Sheet-steel towers are set onto a cart's base and must stand in the right place while they are joined to it. Four of these pieces do the locating, so 400 a year.

Each stands on an 8 mm steel base plate, against the inside of a 4 mm tower wall. Measured from the piece's middle, the wall has two 6.6 mm holes at ±30 mm, 30 mm above the plate. The screws are driven from outside. Once the tower is on, the back of the wall is reached only through the tower's open side.

Screws for the casters come up through the base plate under the piece, at 6 mm from its middle in some positions and 20 mm in others. They are 8 mm thick and may stand slightly proud of the plate.

A tower weighs up to 30 kg. Assume 300 N of push or pull at the holes.

A loose nut would have to be held through the tower's open side while its screw is driven from outside, so the piece itself carries the threads. It is an upright plate of 8 mm S235, laser-cut, tapped and welded to the base plate. The thickness gives 8 mm of M6 thread.

It is 90 mm long and 45 mm high, which leaves 15 mm of metal beside and above each thread's centre.

A notch 52 mm long and 4 mm high in the lower edge clears the caster screws. Their furthest edge is 20 + 4 = 24 mm from the middle, and the notch reaches 26 mm. Without it, a proud screw would run against the piece.

Two feet of 19 mm remain for the weld. A push of 300 N at 30 mm makes 9 N m. Over 38 x 8² / 6 = 405 mm³ that is 22 MPa, a tenth of the steel's yield.

CAD program (CadQuery, mm):

```python
"""Cleat."""

import cadquery as cq

PLATE_T = 8
CLEAT = (90, 45)
CLEAT_SCREWS = 60
CLEAT_SCREW_Z = 30

result = (
    cq.Workplane("XZ")
    .rect(*CLEAT)
    .extrude(PLATE_T / 2, both=True)
    .translate((0, 0, CLEAT[1] / 2))
    # clear of a caster screw's tip
    .cut(cq.Workplane("XY").box(52, PLATE_T, 4, centered=(True, True, False)))
    .cut(
        cq.Workplane("XZ", origin=(0, 0, CLEAT_SCREW_Z))
        .rarray(CLEAT_SCREWS, 1, 2, 1)
        .circle(6 / 2)
        .extrude(PLATE_T, both=True)
    )
)
```
